We need 2,000 a year of the rod that sets both fingers of a lathe's bar puller. Take as datum the plane where it meets two finger noses, 5 mm round and 10 mm wide, in mid-setting. They stand 6.5 to 7.7 mm off the axis and push it forward with up to 2,220 N each. It must move 4.4 mm back and 3.0 mm forward from there, then stop: at the rear on the floor of a 12 H8 guide that runs from −27.1 to −10.6, in front on a floor at +5.2 in a 24 mm bore. An M10 × 0.75 thread lies from −27.1 to −46.6. A seal at −12.8 and a 4.9 mm lock pad at −17.3 press on the rod. A 10 mm hole from +5.2 to +10.9, chamfered 0.4 mm at both ends and ringed in front by a scale of 12 ticks, gives a 3 mm hexagon key access from the front. Coolant and chips surround the front half.

The noses pull the rod with 4.4 kN, and it must slide through a seal. I turn it from 42CrMo4 bar and harden only the collar's face, where the noses rub.

The collar is 19.4 mm across, so the noses bear over their full width, and 2.2 mm thick, which puts the front stop at 3.0 mm. Behind it a 7.6 mm groove clears the nose tips by 0.2 mm; there the stress is 4,440 / 45.4 = 98 MPa.

An 11.94 mm journal runs back to −22.7, so it meets the guide's floor after 4.4 mm. It stays under the seal at every setting, and a 20° lead eases it through. Fully forward, the lock pad overhangs that lead by about 1.1 mm, and its face, inside a 0.4 mm chamfer, by about 0.7 mm. The 16 mm of thread keeps about 10 mm engaged when fully forward.

The 9.8 mm stem stays in the front hole throughout its travel. It carries the broached socket and a small dot to read the setting by.

CAD program (OpenSCAD, mm):

```openscad
// Setting rod.

$fn = 96;

LEAD = 0.4;  // chamfer on the collar's edges and the stem's end
BREAK = 0.2;  // broken edges
ROOT_R = 0.6;  // inside corner between thread relief and journal
DRILL_POINT = 118;  // degrees
GUIDE_D = 12;
STEM_HOLE_D = 10;  // the rod's stem and its socket look out of the face here
// M10 x 0.75
ROD_D = 10;
ROD_PITCH = 0.75;
THREAD_L = 16;
COLLAR_D = 19.4;
COLLAR_L = 2.2;
// its rear flank is only the journal's rim: it stands 0.2 to 1 clear, and frees a finger that sticks
GROOVE_D = 7.6;
GROOVE_W = 5.1;
GROOVE_R = 0.8;
// plain under the seal at every setting; fully forward, the lock pad reaches over the lead
JOURNAL_D = GUIDE_D - 0.06;
JOURNAL_TO = 22.7;
// eases it through the seal
JOURNAL_LEAD = 0.4;
JOURNAL_LEAD_ANGLE = 20;
RELIEF_D = 8.8;
RELIEF_L = 2.1;
// it stays in its hole at every setting
STEM_D = STEM_HOLE_D - 0.2;
STEM_TO = 10.8;
STEM_ROOT_R = 0.5;
// for a 3 mm hexagon key, ISO 2936
SOCKET_AF = 3.05;
SOCKET_L = 4;
SOCKET_PILOT_D = 3;
SOCKET_PILOT_L = 5.5;
SOCKET_MOUTH_D = 4.2;
// the dot that is read against the scale
INDEX_D = 1;
INDEX_L = 0.3;
INDEX_X = 3.3;
THREAD_TOP = -JOURNAL_TO - RELIEF_L;
ROD_END = THREAD_TOP - THREAD_L;
eps = 0.01;

function point_length(d) = d / 2 / tan(DRILL_POINT / 2);

// Points of a quarter arc that runs clockwise from the angle start.
function arc(centre, r, start, steps = 24) =
    [for (i = [0 : steps]) let (a = start - 90 * i / steps) centre + r * [cos(a), sin(a)]];

// A blind hole with its drill point, and a chamfered mouth, down from the origin.
module drilled(d, depth, mouth = 0) {
    rotate_extrude()
        polygon([
            [0, eps],
            [d / 2 + mouth, eps],
            [d / 2 + mouth, 0],
            if (mouth > 0) [d / 2, -mouth],
            [d / 2, -depth],
            [0, -depth - point_length(d)]
        ]);
}

collar_r = COLLAR_D / 2;
journal_r = JOURNAL_D / 2;
stem_r = STEM_D / 2;
neck_r = GROOVE_D / 2;
relief_r = RELIEF_D / 2;

module profile() {
    polygon(concat(
        // thread and its relief
        [[0, ROD_END],
         [ROD_D / 2 - ROD_PITCH, ROD_END],
         [ROD_D / 2, ROD_END + ROD_PITCH],
         [ROD_D / 2, THREAD_TOP],
         [relief_r, THREAD_TOP]],
        arc([relief_r + ROOT_R, -JOURNAL_TO - ROOT_R], ROOT_R, 180),
        // journal
        [[journal_r - JOURNAL_LEAD, -JOURNAL_TO],
         [journal_r, JOURNAL_LEAD / tan(JOURNAL_LEAD_ANGLE) - JOURNAL_TO],
         [journal_r, -GROOVE_W - BREAK],
         [journal_r - BREAK, -GROOVE_W]],
        // groove
        arc([neck_r + GROOVE_R, -GROOVE_W + GROOVE_R], GROOVE_R, 270),
        arc([neck_r + GROOVE_R, -GROOVE_R], GROOVE_R, 180),
        // collar
        [[collar_r - LEAD, 0],
         [collar_r, LEAD],
         [collar_r, COLLAR_L - LEAD],
         [collar_r - LEAD, COLLAR_L]],
        // stem
        arc([stem_r + STEM_ROOT_R, COLLAR_L + STEM_ROOT_R], STEM_ROOT_R, 270),
        [[stem_r, STEM_TO - LEAD],
         [stem_r - LEAD, STEM_TO],
         [0, STEM_TO]]
    ));
}

module rod() {
    difference() {
        rotate_extrude()
            profile();
        translate([0, 0, STEM_TO])
            drilled(SOCKET_PILOT_D, SOCKET_PILOT_L, (SOCKET_MOUTH_D - SOCKET_PILOT_D) / 2);
        translate([0, 0, STEM_TO - SOCKET_L])
            cylinder(h = SOCKET_L + eps, r = SOCKET_AF / 2 / cos(30), $fn = 6);
        translate([INDEX_X, 0, STEM_TO])
            drilled(INDEX_D, INDEX_L);
    }
}

rod();
```
